An angle encoder in a surveying instrument reads a glass circle. The circle needs a carrier on its shaft. Heights count from the face that holds the read heads.

- Shaft: steel, 23.98 mm diameter. On one axis it is a thin sleeve whose bore is lapped to 0.003 mm of play, so nothing may squeeze or dent it.
- Glass: 66 mm outside, 30.1 mm bore, 2 mm thick, lower face at 30 mm, square to the shaft.
- A slip ring ends at 24 mm. The next part on the shaft may begin at 37 mm.
- The read heads reach in to a radius of 25 mm, both under and over the glass.
- Temperature −20 to 50 °C; the load is only the glass, 14 g.
- Make 5,000 a year, two per instrument.

A set screw or a press fit would close the lapped bore, so the hub is bonded to the shaft, and the glass to the hub. That leaves a plain ring with a step, turned from free-cutting steel bar.

In 6061, the hub would still squeeze the sleeve in the cold. From 20 to −20 °C it would shrink 24 × 12e-6 × 40 = 0.012 mm more than the steel, and a film 0.01 mm thick hardly gives. On the sleeve, whose bore is 17 mm, that would make a pressure of about 6 MPa under the boss and 10 MPa under the flange, and close the bore by 0.002 to 0.003 mm: most or all of its play. A steel hub shrinks with the sleeve. It weighs 52 g, 34 g more than in aluminium, and the brief sets no limit. Zinc plating about 0.005 mm thick keeps it from rusting. The sizes hold after plating, so the bore is turned 0.01 mm wider.

The 24 mm bore slides on the shaft with room for a film of adhesive. It uses all 13 mm of free length, to stand square while the bond sets.

The flange is 40 mm across and 6 mm thick. It puts the glass at 30 mm on a land 5 mm wide, and stays clear of the read heads at 50 mm.

Above it a 30 mm boss roughly centres the glass. The 0.1 mm of play is ample: from 20 to 50 °C steel outgrows glass by about 30 × 3e-6 × 30 = 0.003 mm, so the boss never strains the circle. The eccentricity left over is for the two read heads to cancel.

The model, in build123d:

```python
"""Circle hub, of free-cutting steel, as aluminium would squeeze the sleeve in the cold. Its sizes hold after zinc plating.
It is bonded to its shaft, as a set screw or a press fit would close the sleeve's lapped bore."""

from math import radians, sin, tan
from build123d import *

SHAFT_D = 24
CIRCLE_HUB_Z = 24
CIRCLE_Z = 30


def outline(*corners):
    """A face through corners (u, v); a third number rounds the corner, or chamfers it if negative."""
    points, edges, ends = [Vector(*c[:2]) for c in corners], [], []
    for k, corner in enumerate(corners):
        at, size = points[k], corner[2] if len(corner) > 2 else 0
        back, on = (points[k - 1] - at).normalized(), (points[(k + 1) % len(points)] - at).normalized()
        half = radians(back.get_angle(on)) / 2
        reach = size / tan(half) if size > 0 else -size
        ends.append((at + back * reach, at + on * reach, at + (back + on).normalized() * (size / sin(half) - size) if size > 0 else None))
    for k, (start, end, middle) in enumerate(ends):
        if middle is not None:
            edges.append(Edge.make_three_point_arc(start, middle, end))
        elif (end - start).length > 1e-6:
            edges.append(Edge.make_line(start, end))
        if ((following := ends[(k + 1) % len(ends)][0]) - end).length > 1e-6:
            edges.append(Edge.make_line(end, following))
    return upward(Face(Wire(edges)))


def upward(face):
    return face if face.normal_at().Z > 0 else Face(Wire([edge.reversed() for edge in reversed(face.outer_wire().order_edges())]))


def revolved(*corners):
    """Corners (diameter, z) revolved about z."""
    return Solid.revolve(Plane.XZ.location * outline(*[(d / 2, *rest) for d, *rest in corners]), 360, Axis.Z)


def turned(*corners, at=Location(), mode=Mode.ADD):
    add(at * revolved(*corners), mode=mode)


with BuildPart() as hub:
    turned((SHAFT_D, CIRCLE_HUB_Z, -0.4), (40, CIRCLE_HUB_Z, -0.3), (40, CIRCLE_Z), (30, CIRCLE_Z), (30, CIRCLE_HUB_Z + 13, -0.5), (SHAFT_D, CIRCLE_HUB_Z + 13, -0.4))

result = hub.part
```
